- Separates a welding torch's bracket, at up to 100 V, from the robot's tool flange.
- Datum: flange axis. The flange is 50 mm across with a 25 mm recess in its middle.
- The bracket is 48 mm square, and its corners reach past the flange.
- Four M6 screws on a 40 mm circle clamp the stack with about 5 kN each. They run in insulating bushes, 8 mm outside, which pass through this piece.
- A 6 mm ceramic pin on the same circle, midway between two screws, places the bracket.
- Metal dust and spatter settle on the edge.
- The torch weighs 3 kg, and its tip must not shift as the stack settles. 300 a year.

This is a flat disc under steady pressure. Inside the 0.5 mm chamfers of the flange's face, four screws put 20 kN on about 1,100 mm², some 18 MPa. A soft plastic would creep and loosen them; phenolic laminate keeps its thickness and stands the warmth near the arc.

Across 3 mm of laminate, 100 V is nothing. The dusty edge is the weak path. I make the disc 56 mm, so it stands 3 mm out from the flange all round. Even under a corner of the bracket, a current must creep 3 mm out and 3 mm up.

The pin and the bushes do the placing, so the holes are only clearances: 8.1 mm for the bushes and 6.2 for the pin. It's cut from sheet, which has its layers along the faces, sanded to 3 mm within 0.1. As pressed, such sheet can be some 0.3 mm thin, and the bushes end only 0.2 mm short of the flange: they would land on it and take the screws' load off the bracket. The rim is turned, and the holes are drilled in a jig on a backing board. In rod the layers run lengthwise, and a thin slice could split at the holes.

CAD program (build123d, mm):

```python
"""Insulator."""

import math
from collections import namedtuple
from functools import cache
from build123d import *

EDGE = 0.3
LEAD = 0.5
CAST_EDGE = 0.5                     # for the cutter Mouth, which this disc doesn't use
PILOT_L, PILOT_EDGE, PIN_SLIDE = 0.9, 0.15, 0.5   # for the cutters Land and Slot, which this disc doesn't use
TOOL_PCD = 40
TOOL_PIN = 6
INSULATOR_D = 56
INSULATOR_T = 3
BUSH_D = 8


def polar(r, degrees, centre=(0, 0)):
    return centre[0] + r * math.cos(math.radians(degrees)), centre[1] + r * math.sin(math.radians(degrees))


def ring_of(pcd, n, start=0):
    return [polar(pcd / 2, start + 360 * k / n) for k in range(n)]


def outline(*corners):
    """A face through corners (x, y) or (x, y, radius)."""
    marks = []
    for k, c in enumerate(corners):
        p, a, b = (Vector(q[0], q[1]) for q in (c, corners[k - 1], corners[(k + 1) % len(corners)]))
        if len(c) < 3 or not c[2]:
            marks.append((p,))
            continue
        u, v = (a - p).normalized(), (b - p).normalized()
        half = math.acos(u.dot(v)) / 2
        marks.append((p + u * (c[2] / math.tan(half)), p + (u + v).normalized() * (c[2] / math.sin(half) - c[2]), p + v * (c[2] / math.tan(half))))
    return joined(marks)


def joined(marks):
    """A face from corners (one point) and arcs (three points), with lines between them."""
    edges = []
    for m, after in zip(marks, marks[1:] + marks[:1]):
        if len(m) == 3:
            edges.append(Edge.make_three_point_arc(*m))
        if (Vector(m[-1]) - Vector(after[0])).length > 1e-6:
            edges.append(Edge.make_line(m[-1], after[0]))
    face = Face(Wire(edges))
    return face if face.normal_at().Z > 0 else -face


def hull(circles, grow=0):
    """The face inside a band round circles (x, y, radius), listed anticlockwise."""
    normals = [math.degrees(math.atan2(b[1] - a[1], b[0] - a[0]) - math.acos((a[2] - b[2]) / math.dist(a[:2], b[:2]))) for a, b in zip(circles, circles[1:] + circles[:1])]
    return joined([tuple(polar(c[2] + grow, normals[k - 1] + f * ((normals[k] - normals[k - 1]) % 360), c) for f in (0, 0.5, 1)) for k, c in enumerate(circles)])


def disc(d, x=0, y=0):
    return Face(Wire.make_circle(d / 2, Plane((x, y, 0))))


def prism(face, a, b, axis="Z", draft=0, edge=0):
    """The face drawn from a to b along an axis; it narrows toward b by draft, and its rim at b is rounded by edge."""
    plane = {"Z": Plane.XY.offset(a), "Y": Plane.XZ.offset(-a), "X": Plane.YZ.offset(a)}[axis]
    along = {"X": Vector(1, 0, 0), "Y": Vector(0, 1, 0), "Z": Vector(0, 0, 1)}[axis] * math.copysign(1, b - a)
    face = plane.location * face
    face = face if face.normal_at().dot(along) > 0 else -face
    solid = Solid.extrude_taper(face, along * abs(b - a), draft) if draft else Solid.extrude(face, along * abs(b - a))
    return solid.fillet(edge, solid.faces().sort_by(Axis((0, 0, 0), along))[-1].edges()) if edge else solid


def broken(*corners):
    """A lathe profile of (radius, z) points; a third number is that corner's chamfer."""
    points = []
    for k, c in enumerate(corners):
        ends = (corners[k - 1], corners[(k + 1) % len(corners)]) if len(c) > 2 else ()
        points += [tuple(p + (q - p) * c[2] / math.dist(c[:2], end[:2]) for p, q in zip(c[:2], end)) for end in ends] or [c]
    return points


def half_section(profile):
    return Plane.XZ.location * outline(*profile)


def spun(points, place=Location()):
    """The solid of revolution of (radius, z) points about the place's z."""
    return place * Solid.revolve(half_section(points), 360, Axis.Z)


def post(d, a, b, place=Location()):
    return place * prism(disc(d), a, b)


Bore = namedtuple("Bore", "place d depth m thread reamed point", defaults=(140,))
Seat = namedtuple("Seat", "place d height cored fit lead", defaults=(0, False, LEAD))
Spot = namedtuple("Spot", "place d height")
Land = namedtuple("Land", "place d height pilot")
Slot = namedtuple("Slot", "place d depth")
Mouth = namedtuple("Mouth", "place outline")


def drilled(place, points, d, depth, reamed=False):
    return [Bore(place * Pos(*p), d, depth, 0, 0, reamed) for p in points]


def slot_outline(d):
    return hull([(s * PIN_SLIDE, 0, d / 2) for s in (-1, 1)])


def cutter(cut):
    """What a hole, a seat or a chamfer takes away."""
    if isinstance(cut, Mouth):
        return cut.place * prism(Face(cut.outline.outer_wire().offset_2d(2 * CAST_EDGE)), CAST_EDGE, -1.1 * CAST_EDGE, draft=45)
    r = cut.d / 2
    if isinstance(cut, Slot):
        return cut.place * prism(slot_outline(cut.d), 1, -cut.depth)
    if isinstance(cut, Land):
        return spun(broken((0, PILOT_L), (cut.pilot / 2, PILOT_L, PILOT_EDGE), (cut.pilot / 2, 0), (r, 0), (r, cut.height), (0, cut.height)), cut.place)
    if isinstance(cut, Spot):
        return post(cut.d, 0, cut.height, cut.place)
    if isinstance(cut, Seat):
        lead = min(cut.lead, cut.height / 2)
        mouth = [(r, cut.height - lead), (r + lead, cut.height)] if cut.fit and lead else [(r, cut.height)]
        return spun([(0, 0), (r, 0), *mouth, (0, cut.height)], cut.place)
    top = [(cut.m / 2, 1), (cut.m / 2, -cut.thread), (r, -cut.thread)] if cut.m else [(r, 1)]
    return spun([(0, 1), *top, (r, -cut.depth), (0, -cut.depth - r / math.tan(math.radians(cut.point / 2)))], cut.place)


def machine(cuts):
    """Takes its seats, then its holes, out of the part that is being built."""
    for seat in (c for c in cuts if not isinstance(c, Bore)):
        add(cutter(seat), mode=Mode.SUBTRACT)
    if holes := [cutter(c) for c in cuts if isinstance(c, Bore)]:
        add(holes, mode=Mode.SUBTRACT)


TOOL_SCREWS, TOOL_DOWEL = ring_of(TOOL_PCD, 4, 45), [(TOOL_PCD / 2, 0)]
INSULATOR_CUTS = [*drilled(Pos(0, 0, INSULATOR_T), TOOL_SCREWS, BUSH_D + 0.1, INSULATOR_T + 1), *drilled(Pos(0, 0, INSULATOR_T), TOOL_DOWEL, TOOL_PIN + 0.2, INSULATOR_T + 1)]
INSULATOR = broken((0, 0), (INSULATOR_D / 2, 0, EDGE), (INSULATOR_D / 2, INSULATOR_T, EDGE), (0, INSULATOR_T))


@cache
def make_insulator():
    with BuildPart() as p:
        revolve(half_section(INSULATOR))
        machine(INSULATOR_CUTS)
    return p.part


result = make_insulator()
```
